Round the head of an indoor robot, between two plates 450 mm across and 22.5 mm apart, we want a band that glows evenly and closes the gap against dust. Behind it two continuous rows of LEDs run right round at a radius of 214.1 mm, 6 mm above and below mid height, and eight brackets that tie the plates together reach out to 222.26 mm at their corners. The band should end flush with the plates' rims and carries no payload; 1,000 a year are needed.

The brackets leave 2.74 mm between themselves and the rim. A wall of 2.5 mm uses this up but for 0.24 mm, so the ring slips over the brackets, is centred by them and still ends flush at a radius of 225 mm.

Opal acrylic scatters the light. The LEDs stand 8.4 mm behind its inner face, which lets the two rows blend before they reach the surface.

A moulded hoop of this size would need a large tool for a plain band. Instead a strip is laser cut, bent hot round a form, where it must measure about 1,406 mm by 22.5 mm, and solvent-welded into a closed ring. Cast acrylic can shrink by 2% when it is first heated, which would take 28 mm off the length and 0.45 mm off the height, and the ring would no longer pass over the brackets. So the strip is cut longer and higher by what a trial piece of the same sheet loses, and its ends are trimmed on the form before they are welded. It has no holes or tabs, because the two plates hold it from above and below.

The model, in OpenSCAD:

```openscad
// Light ring. Its ends are solvent-welded at the rear.

$fn = 360;

R = 225;
RING_H = 22.5;
RING_T = 2.5;

inside = R - RING_T;

rotate_extrude()
    translate([inside, 0])
        square([RING_T, RING_H]);
```
